A 269 g star tracker needs a shelf on top of a group of electronics boxes in a small satellite, held by the same long screws as the boxes and loaded with 42 g at launch. From the middle of the 95.9 × 90.2 mm boxes, with x outward, the M3 screws are at (42.86, ±40), (-42.86, -36.2) and (-42.86, 37.5); the tracker's M2.5 threads, 5.8 mm deep, are at x -25 and 13, y ±19; and leads run past both ends, beyond x ±40.5, over a width of 62 mm inboard and 70 outboard. The top box is an open tray, to which the shelf is the lid: its pocket is 77 × 86 mm, about the same middle, and its board lies 11.4 mm below the shelf. Two shelves a year are needed.

At launch the tracker pulls with 0.269 × 42 × 9.81 = 111 N. Taken as a beam between the screws, 85.7 mm apart, a 3 mm plate with two tracker holes in its section sees about 19 MPa, little for 6061-T6.

Nothing on the shelf needs depth, so it is laser-cut from sheet and tumbled, with no second set-up. It keeps the boxes' outline, and both ends are recessed to x ±40.5 for the leads, with 5.5 mm corner radii. The tracker is screwed from below through 2.7 mm holes; an 8 mm screw then has 5 mm in the tracker's thread. The button heads, 1.4 mm high, hang in the tray's pocket, so the shelf still lies flat on its rim.

The model, in FreeCAD:

```python
"""Tracker shelf."""

import FreeCAD as App
import Part
from FreeCAD import Vector

WINDOW_ROUND = 5.5
CLEAR = {2: 2.2, 2.5: 2.7, 3: 3.2}  # ISO 273, fine
STACK_SIZE, STACK_ROUND = (95.9, 90.2), 3  # PC/104
STACK_HOLES = [(42.86, -40), (42.86, 40), (-42.86, -36.2), (-42.86, 37.5)]  # PC/104, seen from above
WAIST, RECESS = 40.5, (62, 70)  # half length between the harness recesses; their widths, inboard and outboard
SHELF = 3
TRACKER_AT = -6
TRACKER_FEET = 19
SIDES = (-1, 1)


def holes(d, places):
    return [Part.makeCylinder(d / 2, SHELF, Vector(x, y, 0)) for x, y in places]


def span(x, y, radius):
    """A rectangle between two x and two y."""
    box = Part.makeBox(abs(x[1] - x[0]), abs(y[1] - y[0]), SHELF, Vector(min(x), min(y), 0))
    upright = [e for e in box.Edges if abs(e.Vertexes[0].Z - e.Vertexes[1].Z) > SHELF / 2]
    return box.makeFillet(radius, upright)


def corners(x, y):
    return [(i * x, j * y) for i in SIDES for j in SIDES]


def stack_outline():
    """The PC/104 outline with its screw holes and a harness recess at either end."""
    length, width = STACK_SIZE
    outline = span((-length / 2, length / 2), (-width / 2, width / 2), STACK_ROUND)
    for side, wide in zip(SIDES, RECESS):
        outline = outline.cut(span((side * WAIST, side * length), (-wide / 2, wide / 2), WINDOW_ROUND))
    return outline.cut(holes(CLEAR[3], STACK_HOLES))


TRACKER_SHELF_HOLES = [(TRACKER_AT + x, y) for x, y in corners(TRACKER_FEET, TRACKER_FEET)]

plate = stack_outline().cut(holes(CLEAR[2.5], TRACKER_SHELF_HOLES))

result = plate
Part.show(result)
```
